- Job: the lower half of a servo motor's connection box. It joins two screened cables to the motor's leads and must earth their screens.
- Datum: the seat on the motor, on the neck's axis, z up, cables toward −x.
- Motor: 25.5 mm square seat, 14 mm locating hole, four M3 threads at (±7, ±7). Outside the seat the motor rises to z = 0.7. A 1.5 mm foam gasket seals here. The box may point left or right.
- Glands: M12 x 1.5, 16 mm across, at y = ±9.25, z = 10.3, seated at x = −62.5.
- Board: 26 x 33 mm, centred at x = −29, with a 5.6 mm wide ear out to x = −47.3 for the first screw; underside at z = 12.2; M2 screws at (−44.5, 1.6) and (−25.8, 0.8).
- Earth screw: M3 at (1, 13.9).
- Lid: M3 screw at (13.6, 0); a 2.6 mm hole in its end lip at z = 15.5. A foam sheet seals it at z = 18.2.
- Spray, IP65. Loads: screw clamping only. 5,000 a year.

Screens need a conducting box, and the shape has a thin rim, several bosses and side holes. Die-cast zinc gives all of these, with a slide for the gland end; nickel plating keeps the contacts sound.

In plan the box is round about the neck and straight at the glands, 41 mm wide. The rim is 1.5 mm thick. The end wall is 5.5 mm, to give the M12 threads length, and the floor bulges round them so that 2 mm of metal remains.

The neck's pad stands 1 mm proud and stops on the motor, squeezing the 1.5 mm gasket by a third. A short pilot centres it, and the square screw pattern allows either direction. The screws sit in a well with a 2.9 mm floor, round an 11 mm wire way. Zinc creeps, so they get spring washers and 0.5 Nm: about 830 N each, or 57 MPa under the washer.

Bosses carry board and earth, and a tower takes the lid's screw. A 2.4 mm stud between the glands hooks the lid's lip.

CAD program (CadQuery, mm):

```python
"""Box body."""

import math
import cadquery as cq

CAST_R = 0.5
LEAD_IN = 0.4
FOAM_GAP = 1
SCREWS = {2: (0.4, 3.8, 2, 1.5), 2.5: (0.45, 4.5, 2.5, 2), 3: (0.5, 5.5, 3, 2.5), 4: (0.7, 7, 4, 3)}
CLEAR = {2: 2.4, 2.5: 2.7, 3: 3.4, 4: 4.5}
RUN_OUT = 1.6  # a blind hole is drilled so many pitches deeper than it is tapped
BOX_W = 41
BOX_END = -64.5
NECK_W = 25
NECK_CORNER = 3
BOX_UNDER, SEAM, SEAM_R, BOX_TOP, LIP_T, LID_EDGE = 6.5, 17, 1, 21.5, 2, 0.8
BOX_FACE = BOX_END + LIP_T
LID_SCREW_X = 13.6
GLAND_Y = 9.25
GLAND_Z = 10.3
GLAND_D = 16
GLAND_THREAD = 12
END_WALL = 5.5
FLOOR, RIM_TOP, RIM_T, LID_PLAY, WELL_FLOOR, WELL_W = 8.3, 18.2, 1.5, 0.2, 2.9, 21.4
RIM_W = BOX_W - 2 * (RIM_T + LID_PLAY)
NECK_PAD, NECK_PILOT_D, NECK_PILOT_L, WIRE_WAY = 18.6, 14, 1.5, 11
NECK_SCREWS = [(x, y) for x in (-7, 7) for y in (-7, 7)]
HOOK_Z, HOOK_D, HOOK_L = 15.4, 2.4, 1.7  # a stud between the glands that the lid's lip hooks over
TOWER = (9.2, 8.6, 1.5)
TOWER_TAP = 8.5
BOARD_X = -29
BOARD_Z = 12.2
BOARD_SCREWS = [(-15.5, 1.6), (3.2, 0.8)]
BOARD_TAP = 4
EARTH_AT = (1, 13.9)
EARTH_Z = 14.2
EARTH_TAP = 5.4


def tan(angle):
    return math.tan(math.radians(angle))


def turned(*points):
    """A body turned about the z axis, from (radius, z) points."""
    return cq.Workplane("XZ").polyline(points).close().revolve(360, (0, 0, 0), (0, 1, 0))


def octagon(width, corner, z):
    """A square with chamfered corners."""
    h = width / 2
    c = h - corner
    points = [(h, -c), (h, c), (c, h), (-c, h), (-h, c), (-h, -c), (-c, -h), (c, -h)]
    return cq.Workplane("XY", origin=(0, 0, z)).polyline(points).close()


def rounded(length, width, corner):
    """A rectangle with rounded corners."""
    return cq.Sketch().rect(length, width).vertices().fillet(corner).reset()


def box_outline(width, end, z, corner=0):
    """The terminal box in plan: round about the neck, straight at the glands."""
    h = width / 2
    outline = cq.Workplane("XY", origin=(0, 0, z)).moveTo(0, h)
    if corner:
        outline = (
            outline.lineTo(end + corner, h)
            .tangentArcPoint((end, h - corner), relative=False)
            .lineTo(end, corner - h)
            .tangentArcPoint((end + corner, -h), relative=False)
        )
    else:
        outline = outline.lineTo(end, h).lineTo(end, -h)
    return outline.lineTo(0, -h).threePointArc((h, 0), (0, h)).close()


def well_outline(inset):
    """The well in plan, which leaves room for the tower."""
    edge = WELL_W / 2 - inset
    reach = TOWER[1] / 2 + inset
    tower = rounded(TOWER[0] + 2 * inset, TOWER[1] + 2 * inset, TOWER[2] + inset)
    return (
        rounded(2 * edge, 2 * edge, 3.5 - inset)
        .push([(LID_SCREW_X + 0.3, 0)])
        .face(tower, mode="s")
        .reset()
        .vertices(cq.selectors.BoxSelector((edge - 0.01, -reach, -1), (edge + 0.01, reach, 1)))
        .fillet(0.9 - inset)
        .reset()
    )


def roots(z, end, reach):
    """The inside corners that lie at height z."""
    return cq.selectors.BoxSelector((end, -reach, z - 0.1), (reach, reach, z + 0.1), boundingbox=True)


def tapped(d, depth):
    """What drill and tap take out of a blind hole, from z = 0 down."""
    core, floor = (d - SCREWS[d][0]) / 2, -depth - RUN_OUT * SCREWS[d][0]
    return turned((0, 0), (d / 2, 0), (d / 2, -depth), (core, -depth), (core, floor), (0, floor - core * tan(20)))


def board_screws():
    return [(BOARD_X + x, y) for x, y in BOARD_SCREWS]


def at_glands(tool):
    """A body that stands on z = 0, laid along the axes of both glands."""
    laid = tool.rotate((0, 0, 0), (0, 1, 0), 90)
    return laid.translate((BOX_FACE, -GLAND_Y, GLAND_Z)).union(laid.translate((BOX_FACE, GLAND_Y, GLAND_Z)))


def gland_circles(d):
    """Circles about the glands' axes, on the gland face."""
    return (
        cq.Workplane("YZ", origin=(BOX_FACE, 0, GLAND_Z))
        .pushPoints([(-GLAND_Y, 0), (GLAND_Y, 0)])
        .circle(d / 2)
    )


def cast_box_body():
    inner_end = BOX_FACE + END_WALL
    neck_reach = NECK_W / 2 + 0.5
    bulge = turned((0, 0), (GLAND_D / 2, 0), (GLAND_D / 2, 10), (4, 14), (0, 14))
    trough = turned((0, END_WALL), (6.3, END_WALL + 0.5), (6.3, 9.3), (2.3, 13.3), (0, 13.3))
    hook = (
        cq.Workplane("YZ", origin=(BOX_FACE, 0, HOOK_Z))
        .circle(HOOK_D / 2)
        .extrude(-HOOK_L)
        .faces("<X")
        .chamfer(LEAD_IN)
    )
    body = (
        box_outline(BOX_W, BOX_END, SEAM)
        .extrude(BOX_UNDER - SEAM, taper=1)
        .faces("<Z")
        .edges()
        .fillet(LID_EDGE)
    )
    body = body.union(box_outline(RIM_W, BOX_FACE - 1, SEAM).extrude(RIM_TOP - SEAM, taper=2))

    # neck, with a pad that limits the gasket's squeeze and a pilot
    neck = octagon(NECK_W + 0.2, NECK_CORNER, BOX_UNDER).extrude(FOAM_GAP - BOX_UNDER, taper=1.2)
    body = body.union(neck).edges(roots(BOX_UNDER, -neck_reach, neck_reach)).fillet(CAST_R)
    body = body.union(cq.Workplane("XY").placeSketch(rounded(NECK_PAD, NECK_PAD, 2.3)).extrude(FOAM_GAP))
    body = body.union(
        cq.Workplane(
            obj=cq.Solid.makeCone(
                NECK_PILOT_D / 2 - 0.15, NECK_PILOT_D / 2 - 0.08, NECK_PILOT_L, cq.Vector(0, 0, -NECK_PILOT_L)
            )
        )
    )

    # under the floor: room for the glands' threads
    body = body.union(at_glands(bulge))
    body = body.cut(cq.Workplane("XY", origin=(0, 0, RIM_TOP)).rect(200, 200).extrude(10))

    # the gland face lies back behind the lid's lip, over a ledge that is notched for the glands
    lip = (
        cq.Workplane("XY")
        .box(10, 2 * BOX_W, BOX_TOP, centered=(False, True, False))
        .edges("|Y")
        .fillet(SEAM_R)
        .translate((BOX_FACE - 10, 0, GLAND_Z - LID_PLAY))
    )
    body = body.cut(lip).cut(gland_circles(GLAND_D + 2 * LID_PLAY).extrude(-LIP_T))
    body = body.edges(
        cq.selectors.BoxSelector(
            (BOX_FACE - 0.1, -BOX_W, SEAM - 0.1), (BOX_FACE + 0.1, BOX_W, SEAM + 0.1), boundingbox=True
        )
    ).fillet(SEAM_R)

    # the stud for the lid's lip
    body = body.union(hook)

    # the room, the well in the neck and the wire way
    room = box_outline(RIM_W - 2 * RIM_T, inner_end, RIM_TOP, 1.5).extrude(FLOOR - RIM_TOP, taper=1.8)
    body = body.cut(room).edges(roots(FLOOR, BOX_END, BOX_W / 2)).fillet(CAST_R)
    depth = FLOOR - WELL_FLOOR
    well = (
        cq.Workplane("XY", origin=(0, 0, WELL_FLOOR))
        .placeSketch(well_outline(depth * tan(2.5)), well_outline(0).moved(cq.Location(cq.Vector(0, 0, depth))))
        .loft()
    )
    body = body.cut(well).edges(roots(WELL_FLOOR, -neck_reach, neck_reach)).fillet(CAST_R)
    body = body.cut(
        cq.Workplane(
            obj=cq.Solid.makeCone(
                WIRE_WAY / 2, WIRE_WAY / 2 + 0.3, WELL_FLOOR + NECK_PILOT_L, cq.Vector(0, 0, -NECK_PILOT_L)
            )
        )
    )
    body = body.cut(at_glands(trough))

    # tower for the lid's screw, and bosses for board and earth
    body = body.union(
        cq.Workplane("XY", origin=(LID_SCREW_X + 0.3, 0, FLOOR))
        .placeSketch(rounded(*TOWER))
        .extrude(RIM_TOP - FLOOR, taper=1.2)
    )
    for x, y in board_screws():
        body = body.union(cq.Workplane(obj=cq.Solid.makeCone(3, 2.8, BOARD_Z - FLOOR, cq.Vector(x, y, FLOOR))))
    body = body.union(
        cq.Workplane("XY", origin=(EARTH_AT[0], EARTH_AT[1] + 1, FLOOR))
        .slot2D(2 + 6.2, 6.2, 90)
        .extrude(EARTH_Z - FLOOR, taper=3)
    )
    return body


body = cast_box_body()
body = body.cut(gland_circles(GLAND_THREAD).extrude(END_WALL + 1))
body = body.cut(cq.Workplane("XY").pushPoints(NECK_SCREWS).circle(CLEAR[3] / 2).extrude(WELL_FLOOR))
body = body.cut(tapped(3, TOWER_TAP).translate((LID_SCREW_X, 0, RIM_TOP)))
body = body.cut(tapped(3, EARTH_TAP).translate((*EARTH_AT, EARTH_Z)))
for x, y in board_screws():
    body = body.cut(tapped(2, BOARD_TAP).translate((x, y, BOARD_Z)))

result = body
```
